- Body-side half of the fold joint in a drone's rotor arm; the arm folds down by up to 90°.
- Datum: the face where both halves meet (x = 0, body at -x), on the tube's axis.
- Holds a 30 x 1.2 mm aluminium tube, whose end stops at x -8.
- Fold pin: 6 mm, level, across the arm, 26.5 mm below the axis at x = 0. Its 9 mm head must slide along the pin.
- Between the cheeks: a 14 mm knuckle, a 1 mm lining on each side, and under the head a 2 mm brake plate that may not turn. The plate's back edge is 11 mm wide, 5.9 mm from the pin.
- Springs under the nut press this stack with 1,200 N.
- A 12 mm wide latch hooks a 4 mm pin at x -4, 23.5 mm above the axis.
- A cable plug of 15.5 x 8.3 mm passes through.
- Rotor lift: 100 N, 349 mm outboard, closing the faces.
- Spray and washing. 1,200 a year.

Lift makes 35 N m, which the meeting faces take above the pin, so the half needs a broad, stiff flange: 36 mm wide and 8 mm thick. I mill it from 6061-T6, anodised against spray.

The tube sits 45 mm deep in a 30.05 mm bore. A slit keel with two M3 screws pinches it, and holes for two rivets fix its roll. A 22 mm bore lets the plug through, whose diagonal is 17.6 mm.

The fork is 30 mm wide. One cheek is solid, 7 mm thick, and takes the springs' 1,200 N. The other is bored 9 mm right through, so that the pin's head can follow as the linings wear. A recess in that cheek has a flat back wall 6 mm from the pin, which stops the brake plate from turning.

On top, two lugs with a 12.4 mm slot hold the catch pin at both ends. Reliefs of 2.1 mm radius clear the fork's corners for the cutter.

CAD program (build123d, mm):

```python
"""Inner hinge. The pin's head slides in one cheek, where a recess keeps the brake plate from turning; its nut draws the knuckle against the other."""

import math
from build123d import *

TUBE_D = 30
CLAMP_PLAY = 0.05
CLAMP_BORE = TUBE_D + CLAMP_PLAY
LEAD_IN = 0.5
M3_CLEAR = 3.4
RIVET_HOLE = 3.3
SLEEVE_D, SLEEVE_L = 34, 53
INNER_FLANGE = 8
FLANGE_W = 36
CABLE_BORE, CABLE_CHAMFER = 22, 1
BLEND_R, ROOT_FILLET = 6.2, 2.1
KEEL_W, KEEL_Z, EAR_Z, EAR_W = 12, -19, -24.5, 9
PINCH_Z, PINCH_SEAT = -20.5, 6.5
HINGE_PINCH_X, HINGE_RIVET_X = (26.5, 48.5), 28
SLIT, SLIT_SAW_D, SLIT_SAW_Z, HINGE_SLIT_X = 1.5, 32, -30, 25
PIVOT_Z = -26.5
PIVOT_D = 6
KNUCKLE_R = 7
KNUCKLE_W = 14
FORK_W = 30
FORK_PLAY = 0.3
FORK_DEPTH = 13
PIN_HEAD = (9, 5.5)
LINING_T = 1
BRAKE_T = 2
BRAKE_BACK = 6
PAD_Z = 18.5
LUG_W = 20
CATCH_PIN_X = -4
LATCH_Z = 23.5
LATCH_PIN_SEAT = 3.98
LATCH_W = 12
LATCH_PLAY = 0.4
RIGHT = (1, 0, 0)
LEFT = (-1, 0, 0)
BACK = (0, 1, 0)
FRONT = (0, -1, 0)
ON_BASE = (Align.CENTER, Align.CENTER, Align.MIN)


def aim(at, way):
    """The place at a point whose z points that way."""
    return Plane(origin=at, z_dir=way).location


def rod(at, way, d, length, mode=Mode.ADD):
    with Locations(aim(at, way)):
        Cylinder(d / 2, length, align=ON_BASE, mode=mode)


def hole(at, way, d, depth, lead_in=0.0):
    rod(at, way, d, depth, Mode.SUBTRACT)
    if lead_in:
        with Locations(aim(at, way)):
            Cone(d / 2 + lead_in, d / 2, lead_in, align=ON_BASE, mode=Mode.SUBTRACT)


def slab(xs, ys, zs, mode=Mode.ADD):
    with Locations((sum(xs) / 2, sum(ys) / 2, sum(zs) / 2)):
        Box(*(abs(b - a) for a, b in (xs, ys, zs)), mode=mode)


def across(width):
    return -width / 2, width / 2


def both_sides(half):
    """Corners on the +x side, and their mirror images on the way back."""
    return half + [(-x, *rest) for x, *rest in reversed(half) if x]


def outline(corners):
    """A face through corners (x, y), rounded where they are (x, y, radius)."""
    points, edges, ends = [Vector(c[0], c[1]) for c in corners], [], []
    for i, corner in enumerate(corners):
        here, radius = points[i], corner[2] if len(corner) > 2 else 0
        back, on = (points[i - 1] - here).normalized(), (points[(i + 1) % len(points)] - here).normalized()
        half = math.radians(back.get_angle(on)) / 2
        ends.append((here + back * (radius / math.tan(half)), here + on * (radius / math.tan(half))))
        if radius:
            edges.append(Edge.make_three_point_arc(ends[i][0], here + (back + on).normalized() * (radius / math.sin(half) - radius), ends[i][1]))
    edges += [Edge.make_line(ends[i - 1][1], ends[i][0]) for i in range(len(ends)) if (ends[i - 1][1] - ends[i][0]).length > 1e-6]
    face = Face(Wire(edges))
    return face if face.normal_at().Z > 0 else -face


def sleeve_section(rib_top=0.0):
    """A sleeve with the keel for its pinch screws, and a rib on top if one is asked for."""
    with BuildSketch() as section:
        Circle(SLEEVE_D / 2)
        Rectangle(KEEL_W, -EAR_Z, align=(Align.CENTER, Align.MAX))
        if rib_top:
            Rectangle(LUG_W, rib_top, align=(Align.CENTER, Align.MIN))
        fillet([v for v in section.vertices() if abs(math.hypot(v.X, v.Y) - SLEEVE_D / 2) < 0.01 and abs(v.Y) > 1], BLEND_R)
    return section.sketch


def flange_section(knuckle_w):
    return outline(both_sides([(knuckle_w / 2, PIVOT_Z - FORK_DEPTH), (knuckle_w / 2, KEEL_Z), (FLANGE_W / 2, KEEL_Z), (FLANGE_W / 2, 9, 10), (LUG_W / 2, 17, BLEND_R), (LUG_W / 2, 30)]))


def keel_side(side):
    """The underside of a hinge half, from the tube's end over both ears."""
    near, far = HINGE_PINCH_X
    corners = [(SLEEVE_L, EAR_Z, 3), (far - EAR_W / 2, EAR_Z, 3), (far - EAR_W / 2, KEEL_Z, ROOT_FILLET), (near + EAR_W / 2, KEEL_Z, ROOT_FILLET),
               (near + EAR_W / 2, EAR_Z, 3), (near - EAR_W / 2, EAR_Z, 3), (near - EAR_W / 2, KEEL_Z, ROOT_FILLET)]
    return [(side * x, z, r) for x, z, r in corners]


def tube_clamp(mouth, stop, slit_end, screws, cable_bore=CABLE_BORE, cable_z=0):
    """Bores a sleeve for the arm tube, slits its keel, and drills the pinch screws across the slit."""
    inward = math.copysign(1, stop - mouth)
    hole((mouth, 0, 0), (inward, 0, 0), CLAMP_BORE, abs(stop - mouth), LEAD_IN)
    hole((stop, 0, cable_z), (inward, 0, 0), cable_bore, 16)
    slab((mouth, slit_end), across(SLIT), (SLIT_SAW_Z, SLIT_SAW_Z + SLIT_SAW_D / 2), Mode.SUBTRACT)
    hole((slit_end, -SLIT / 2, SLIT_SAW_Z), BACK, SLIT_SAW_D, SLIT)
    for x in screws:
        hole((x, 0, PINCH_Z), FRONT, 3, KEEL_W)
        hole((x, 0, PINCH_Z), BACK, M3_CLEAR, KEEL_W)
        hole((x, KEEL_W / 2, PINCH_Z), BACK, PINCH_SEAT, KEEL_W)


CHEEK_Y = KNUCKLE_W / 2 + LINING_T
FORK_GAP, BRAKE_RECESS_Y = (-CHEEK_Y - FORK_PLAY, CHEEK_Y), -CHEEK_Y - BRAKE_T - FORK_PLAY
FORK_RELIEFS = (BRAKE_RECESS_Y + ROOT_FILLET, CHEEK_Y - ROOT_FILLET)

with BuildPart() as hinge:
    extrude(Plane.YZ.offset(-SLEEVE_L) * sleeve_section(), SLEEVE_L - INNER_FLANGE)
    extrude(Plane.YZ * flange_section(FORK_W), INNER_FLANGE, both=True)
    lug = [(0, LATCH_Z + 4, 4), (-INNER_FLANGE, LATCH_Z + 4, 4), (-INNER_FLANGE, PAD_Z), (-SLEEVE_L, PAD_Z)]
    fork = [(-INNER_FLANGE, KEEL_Z, ROOT_FILLET), (-INNER_FLANGE, PIVOT_Z - KNUCKLE_R, 3), (KNUCKLE_R, PIVOT_Z - KNUCKLE_R, KNUCKLE_R), (KNUCKLE_R, PIVOT_Z + KNUCKLE_R, KNUCKLE_R), (0, PIVOT_Z + KNUCKLE_R)]
    extrude(Plane.XZ * outline(lug + keel_side(-1) + fork), FLANGE_W, both=True, mode=Mode.INTERSECT)
    slab((-FORK_DEPTH, KNUCKLE_R), FORK_GAP, (-40, KEEL_Z), Mode.SUBTRACT)
    slab((-BRAKE_BACK, KNUCKLE_R), (BRAKE_RECESS_Y, 0), (-40, KEEL_Z), Mode.SUBTRACT)
    for y in FORK_RELIEFS:
        hole((-FORK_DEPTH, y, KEEL_Z), RIGHT, 2 * ROOT_FILLET, 2 * FORK_DEPTH)  # corner reliefs
    hole((0, 0, PIVOT_Z), FRONT, PIN_HEAD[0], FORK_W)
    slab((-INNER_FLANGE, 0), across(LATCH_W + LATCH_PLAY), (PAD_Z, 40), Mode.SUBTRACT)
    tube_clamp(-SLEEVE_L, -INNER_FLANGE, -HINGE_SLIT_X, [-x for x in HINGE_PINCH_X])
    hole((0, 0, 0), LEFT, CABLE_BORE, INNER_FLANGE, CABLE_CHAMFER)
    for x, z, d in ((0, PIVOT_Z, PIVOT_D), (CATCH_PIN_X, LATCH_Z, LATCH_PIN_SEAT), (-HINGE_RIVET_X, 0, RIVET_HOLE)):
        hole((x, -FLANGE_W / 2, z), BACK, d, FLANGE_W)

result = hinge.part
```
